This plate closes the top of a patrol robot's steel chassis and carries its 20 kg lift-off hood in the rain; 100 are needed a year. From the robot's centre (x rearward, y right, mm), it lies on open troughs at x ±220, y -254 to 262, and at x ±220 to ±445, y ±115, whose equipment is reached from above, as is a 64 x 30 battery socket at (0, 173); 25 mm frame tubes stand on it along y ±102.5 and x ±255. A drawer enters the first trough through its open end at y -254, and over that mouth a flat bar, 600 x 3 x 20, is welded on edge to the plate's top along y -256. The hood's 2 mm rim hangs round it with outer corners at (-485, ±123), (-370, ±286), (370, ±286) and (476, ±168), M5 screws rise into the hood at (±245, ±272), (±355, ±272), (-471, ±99), (462, ±144), (-416, ±196) and (413, ±218), 6 mm pins that stand up from the plate at (-471, 0) and (462, 0) guide it, and the screw positions may be 1.5 off.

The plate has to join steel troughs and tubes, so I cut it by laser from 1.5 mm DC01, which welds to both. The troughs and tubes stiffen it, and the flat bar does so over the drawer's mouth, where the hood's screws are 490 mm apart.

Its outline runs 3.5 mm inside the rim's outer face: 2 mm for the rim's sheet and 1.5 mm of gap, so the hood drops over it freely.

Two openings of 150 x 160 at x ±357 give access to the end troughs. At 160 wide they stay 10 mm clear of the tubes' inner faces at y ±90. A third, 220 x 90 at y 190, spans y 145 to 235 and so lays the battery socket open. All three have 12 mm corners.

The sixteen screw holes are 8 mm, which gives an M5 screw 1.5 mm of play each way. The hood is guided by the two pins instead, which are fixed in this plate's 6.2 mm holes.

The part in build123d (millimetres):

```python
"""Base plate, drawn in its place on the robot: x and y from the robot's centre, z up from the road."""

import math
from build123d import *

SIDES = (-1, 1)
FLOAT_HOLE = 8  # under the flanged M5 screws that join two weldments: 1.5 of play each way


def grid(dx, dy):
    """The corners of a rectangle about the origin."""
    return [(i * dx / 2, j * dy / 2) for i in SIDES for j in SIDES]


BASE_TOP = 263
BASE_T = 1.5
BASE_UNDER = BASE_TOP - BASE_T
BOX_WINDOW, BOX_WINDOW_X = (150, 160), 357  # in the base plate
BAY_WINDOW, BAY_WINDOW_Y = (220, 90), 190
SKIN = 2
SHOULDER_X, SHOULDER_Y = 370, 286
NOSE, TAIL = (-485, 123), (476, 168)
RIM_GAP = 1.5
SCREW_IN = 14
SIDE_SCREW_XS, END_SCREW_IN = (245, 355), 24  # beside the bay and at the shoulders; from the corners of nose and tail
GUIDE_PINS, GUIDE_PIN = [(NOSE[0] + SCREW_IN, 0), (TAIL[0] - SCREW_IN, 0)], (6, 22)  # they find the hood before its plug meets its socket
RIM_MID = 278


def seat(origin, out=(0, 0, 1), x=None):
    x = x or ((1, 0, 0) if abs(Vector(out).X) < 1e-9 else Vector(0, 0, 1).cross(Vector(out)))
    return Plane(origin, x_dir=x, z_dir=out).location


def spots(place, points, z=0):
    return [place * Pos(x, y, z) for x, y in points]


def corner_seat(end, side):
    a, b = Vector(math.copysign(SHOULDER_X, end[0]), side * SHOULDER_Y, RIM_MID), Vector(end[0], side * end[1], RIM_MID)
    return seat((a + b) / 2, (b - a).cross(Vector(0, 0, -side * math.copysign(1, end[0]))).normalized())


STRIP_SEATS = [[corner_seat(end, side) for side in SIDES] for end in (NOSE, TAIL)]
DECK_SCREWS = [*[at for x in SIDE_SCREW_XS for at in grid(2 * x, 2 * (SHOULDER_Y - SCREW_IN))],
               *[(x - i * SCREW_IN, j * (y - END_SCREW_IN)) for i, (x, y) in zip(SIDES, (NOSE, TAIL)) for j in SIDES],
               *[tuple((place * Pos(0, 0, -SCREW_IN)).position)[:2] for places in STRIP_SEATS for place in places]]


def rounded(size, radius, z=0):
    with BuildSketch(Plane.XY.offset(z)) as sketch:
        RectangleRounded(size[0], size[1], radius)
    return sketch.sketch


def pierce(d, places, depth=4):
    """Round holes, to a depth on both sides of each place."""
    with Locations(*places):
        Cylinder(d / 2, 2 * depth, mode=Mode.SUBTRACT)


def window(size, radius, place, depth=4):
    extrude(place * rounded(size, radius), depth, both=True, mode=Mode.SUBTRACT)


def deck_outline():
    half = [NOSE, (-SHOULDER_X, SHOULDER_Y), (SHOULDER_X, SHOULDER_Y), TAIL]
    return [(x, -y) for x, y in half] + half[::-1]


def deck_plan(inset, z):
    with BuildSketch(Plane.XY.offset(z)) as plan:
        Polygon(*deck_outline(), align=None)
        offset(amount=-inset, kind=Kind.INTERSECTION)
    return plan.sketch


with BuildPart() as plate:
    extrude(deck_plan(SKIN + RIM_GAP, BASE_UNDER), BASE_T)
    top = Pos(0, 0, BASE_TOP)
    for end in SIDES:
        window(BOX_WINDOW, 12, top * Pos(end * BOX_WINDOW_X, 0))
    window(BAY_WINDOW, 12, top * Pos(0, BAY_WINDOW_Y))
    pierce(FLOAT_HOLE, spots(top, DECK_SCREWS))
    pierce(GUIDE_PIN[0] + 0.2, spots(top, GUIDE_PINS))

result = plate.part
```
